We need a glowing ring round the start button of a household robot. It also has to keep the button from falling out. Heights are from the upper face of the button's circuit board, which closes the space from below. The housing's top plate lies between 5.9 and 8.4 mm and has a 24.2 mm hole. The soft white key is 19 mm across, ends flush with the plate, and has a collar 21.8 mm across whose upper side is at 5.5 mm; it moves down by 0.25 mm. Two lamps on the board sit 6.4 mm off the axis and shine through the key's skirt. Fingers press the key with a few newtons.

The ring must pass light and hold two things in place, so it is a translucent polycarbonate moulding with two ledges. The outer ledge, 25.6 mm across, lies under the housing's plate and stops the ring from coming out. The inner one reaches over the key's collar by 1.25 mm and stops the key.

Above the ledges a band 2.35 mm wide shows round the button, flush with the top. The bore leaves 0.15 mm all round the key, so that it moves freely. The foot stands on the board, which shuts ring and key in without screws or glue. All faces open along the axis, and the mould parts at the foot, where the gate's mark is hidden.

CAD program (build123d, mm):

```python
"""Light guide. The upper face of the button's circuit board lies at z = 48.6 (KEY_TOP), and z points up to the button's top."""

from build123d import *

TOP_WALL = 2.5
TOP_Z = 57
CEILING_Z = TOP_Z - TOP_WALL
BUTTON_D = 19
GUIDE_D = 24
KEY_BOARD_Z = 47
BOARD_T = 1.6
KEY_TOP = KEY_BOARD_Z + BOARD_T


def turned(*points, mode=Mode.ADD):
    """Revolves an outline of (radius, z) about z."""
    with BuildSketch(Plane.XZ) as section:
        Polygon(*points, align=None)
    return revolve(section.sketch, Axis.Z, mode=mode)


r, shoulder = GUIDE_D / 2, CEILING_Z - 0.4
with BuildPart() as guide:
    turned((BUTTON_D / 2 + 1.7, KEY_TOP), (r + 0.9, KEY_TOP), (r + 0.8, CEILING_Z), (r, CEILING_Z), (r, TOP_Z),
           (BUTTON_D / 2 + 0.15, TOP_Z), (BUTTON_D / 2 + 0.15, shoulder), (BUTTON_D / 2 + 1.6, shoulder))

result = guide.part
```
